- Carries the clear acrylic neck of a suction funnel on a flat metal arm.
- Neck: 102 mm outside, level, with its axis 71 mm above the arm, in line with the arm's length.
- Arm: 10 mm thick and 70 mm wide. M6 screws come up through it; their places can be chosen.
- A steel band, 14 mm wide, passes round neck and arm at this part and pulls with 500 N. It needs a free lane under the arm.
- The acrylic must not be scratched or loaded at a point.
- Sea water, -2 to 40 °C. Two a year.

Acetal is softer than the metal arm, doesn't corrode and mills cleanly, so it can bear on acrylic. For two pieces a year I cut them from plate.

The block is 70 mm wide like the arm, 30 mm long and 26 mm high. A 102 mm trough leaves 20 mm under the neck and cradles it over a width of 48 mm. The band's two sides press the neck down with at most 1,000 N. The band lies in one half of the length, with its middle 8 mm from the block's end, so the trough bears over only 3 × 8 = 24 mm of its length and hardest at that end: 2 × 1,000 / (48 × 24) = 1.7 MPa, which acrylic still carries easily.

Two M6 threads, 16 mm deep, enter from below, 48 mm apart, where the block is thickest. They sit 8 mm off the middle of its length. That leaves the other half of the length free, so the band passes beside the screw heads.

The part in FreeCAD (millimetres):

```python
"""Funnel seat."""

import FreeCAD as App
import Part
from FreeCAD import Vector

FORE = Vector(1, 0, 0)
UP = Vector(0, 0, 1)
SIDES = (-1, 1)
PITCH = {3: 0.5, 4: 0.7, 5: 0.8, 6: 1, 8: 1.25, 10: 1.5, 12: 1.75, 16: 2, 20: 2.5}


def tapped(at, along, size, depth, pitch=None):
    """A tapped hole, drilled three pitches past its thread."""
    pitch = pitch or PITCH[size]
    d = round(size - pitch + 0.01, 1)
    drill_depth = depth + 3 * pitch
    thread = Part.makeCylinder(size / 2, depth, at, along)
    drill = Part.makeCylinder(d / 2, drill_depth, at, along)
    tip = Part.makeCone(d / 2, 0, 0.3 * d, at + along * drill_depth, along)
    return thread.multiFuse([drill, tip])


SEAT_W, SEAT_T, SEAT_RISE, SEAT_SCREWS = 70, 30, 20, 48
NECK_D = 102


def seat_screws(x):
    return [(x + 8, s * SEAT_SCREWS / 2) for s in SIDES]


SEAT_HOLES = [tapped(Vector(x, y, 0), UP, 6, 16) for x, y in seat_screws(0)]
d = NECK_D

saddle = Part.makeBox(SEAT_T, SEAT_W, SEAT_RISE + 6, Vector(-SEAT_T / 2, -SEAT_W / 2, 0))
neck = Part.makeCylinder(d / 2, 2 * SEAT_T, Vector(-SEAT_T, 0, SEAT_RISE + d / 2), FORE)
saddle = saddle.cut(neck)
for hole in SEAT_HOLES:
    saddle = saddle.cut(hole)

result = saddle
Part.show(result)
```
